- Joins a toy's tyre and hubcap to its drive; comes off by hand to clear hair. 400,000 a year, two a toy.
- Datum: tyre's middle plane on the axle; z outward.
- Drive dog: flange face at z = 1.2; hexagon 4 mm across flats up to 5.25. Two sprung fingers, 2.6 wide, outer faces 3.8 from the axis; 45° barbs reach 4.2, with their crest at z = 5.2.
- Body drum: 26 across, ends at z = 0.1.
- Tyre: bore 29, stretches on. Its tongue reaches in to radius 13.3 at z = 2.7 to 3.6, with six keys 3 wide and 1.1 deep.
- Hubcap, ABS, joined for good: skirt lands at z = 3.6, radius 11.8 to 13.2; three 2 mm pegs on radius 8.5.
- Loads: 50 N at the tyre, 6 mN m.

ABS is chosen because the cap is ABS, and solvent cement fuses the two. The shape is an open cup that a two-part mould can form.

The rim is 29.6 mm across, so the 29 mm tyre is stretched by 2%. Inside it is 27.4 mm at the mouth and runs 0.7 mm outside the body's drum. The 1.5 mm web sits on the dog's flange, 1.1 mm clear of the drum's end. Six notches, 3.1 mm wide, take the tyre's keys, so it can't creep round.

The socket has a 4.05 mm hexagon and a slot for the fingers, with walls about 1.3 mm thick. The barbs catch by 0.35 mm on 45° ramps at its outer end. These draw the hub down on to the flange, so it doesn't rock, and let go under a firm pull.

Three 4 mm bosses take the cap's pegs, each tied to the socket by a 0.9 mm rib.

The part in CadQuery (millimetres):

```python
"""Hub."""

import math
import cadquery as cq

FINE_DRAFT = 0.6
FINE_SLOPE = math.tan(math.radians(FINE_DRAFT))
PLAY = 0.1
TYRE_W = 19.2
RIM_R, RIM_IN_R, RIM_W = 14.8, 13.7, 15.3
TYRE_SEAT_L = 2.6
TYRE_KEYS, TYRE_KEY_WIDTH, TYRE_KEY_DEPTH = 6, 3, 1.1
WEB_W, WEB_T = 20.4, 1.5
TONGUE_R = 13.3
CAP_SEAT_W, CAP_SEAT_WIDTH = 22.8, 1.4
PEG_D, PEG_CIRCLE_R, PEG_BOSS_D, PEG_BOSS_W = 2, 8.5, 4, 23.6
DOG_AF, DOG_PLAY = 4, 0.05
FINGER_Y = 3.8
FINGER_WIDTH = 2.6
BARB = 0.4
SOCKET_WALL, SOCKET_W = 1.4, 24.45
HUB_RIB_T, HUB_RIB_W = 0.9, 23.2

web, top, seat = WEB_W - TYRE_W, WEB_W + WEB_T - TYRE_W, CAP_SEAT_W - TYRE_W
rim, ring, end = RIM_W - TYRE_W, TONGUE_R - PLAY, SOCKET_W - TYRE_W
lean = (top - rim) * FINE_SLOPE

hub = (
    cq.Workplane("XZ")
    .polyline([
        (0, web), (RIM_IN_R - lean, web), (RIM_IN_R, rim + 0.3), (RIM_IN_R + 0.3, rim), (RIM_R - lean, rim),
        (RIM_R, top - 0.5 - TYRE_SEAT_L), (RIM_R, top - 0.5), (RIM_R - 0.5, top), (ring + PLAY / 2, top),
        (ring, seat), (ring - CAP_SEAT_WIDTH, seat), (ring - CAP_SEAT_WIDTH - PLAY / 2, top), (0, top),
    ])
    .close()
    .revolve(360, (0, 0, 0), (0, 1, 0))
)

# Notches for the tyre's keys
notches = (
    cq.Workplane("XY", origin=(0, 0, top))
    .polarArray(TONGUE_R, 30, 360, TYRE_KEYS)
    .rect(4 * TYRE_KEY_DEPTH, TYRE_KEY_WIDTH + PLAY)
    .extrude(seat - top)
)
hub = hub.cut(notches)

# Bosses for the cap's pegs, each tied to the socket by a rib
ribs = (
    cq.Workplane("XY", origin=(0, 0, top))
    .polarArray(PEG_CIRCLE_R / 2, 0, 360, 3)
    .box(PEG_CIRCLE_R, HUB_RIB_T, HUB_RIB_W - TYRE_W - top, centered=(True, True, False))
)
bosses = (
    cq.Workplane("XY", origin=(0, 0, top))
    .polarArray(PEG_CIRCLE_R, 0, 360, 3)
    .circle(PEG_BOSS_D / 2)
    .extrude(PEG_BOSS_W - TYRE_W - top)
)
hub = (
    hub.union(ribs)
    .union(bosses)
    .copyWorkplane(cq.Workplane("XY", origin=(0, 0, PEG_BOSS_W - TYRE_W)))
    .polarArray(PEG_CIRCLE_R, 0, 360, 3)
    .cskHole(PEG_D + PLAY, PEG_D + 0.7, 82, depth=PEG_BOSS_W - TYRE_W - top)
)

socket = (
    cq.Workplane("XY", origin=(0, 0, top))
    .rect(FINGER_WIDTH + 2 * SOCKET_WALL, 2 * (FINGER_Y + SOCKET_WALL))
    .extrude(end - top)
    .edges("|Z")
    .fillet(1)
    .union(cq.Workplane("XY", origin=(0, 0, top)).circle(DOG_AF * 0.6 + SOCKET_WALL).extrude(end - top))
)
opening = (
    cq.Workplane("XY", origin=(0, 0, web))
    .polygon(6, (DOG_AF + DOG_PLAY) / math.cos(math.radians(30)))
    .extrude(end - web)
    .union(
        cq.Workplane("XY", origin=(0, 0, web))
        .rect(FINGER_WIDTH + 2 * PLAY, 2 * FINGER_Y + PLAY)
        .extrude(end - web)
    )
)
hub = (
    hub.union(socket)
    .cut(opening)
    .edges("%LINE")
    .filter(lambda e: abs(e.Center().z - web) < 0.01)
    .chamfer(0.3)
)

# Ramps on which the dog's barbs draw the hub down on to its flange
ramps = (
    cq.Workplane("YZ")
    .polyline([
        (-FINGER_Y - BARB, end), (-FINGER_Y, end - BARB),
        (FINGER_Y, end - BARB), (FINGER_Y + BARB, end),
    ])
    .close()
    .extrude(FINGER_WIDTH / 2 + PLAY, both=True)
)

result = hub.cut(ramps)
```
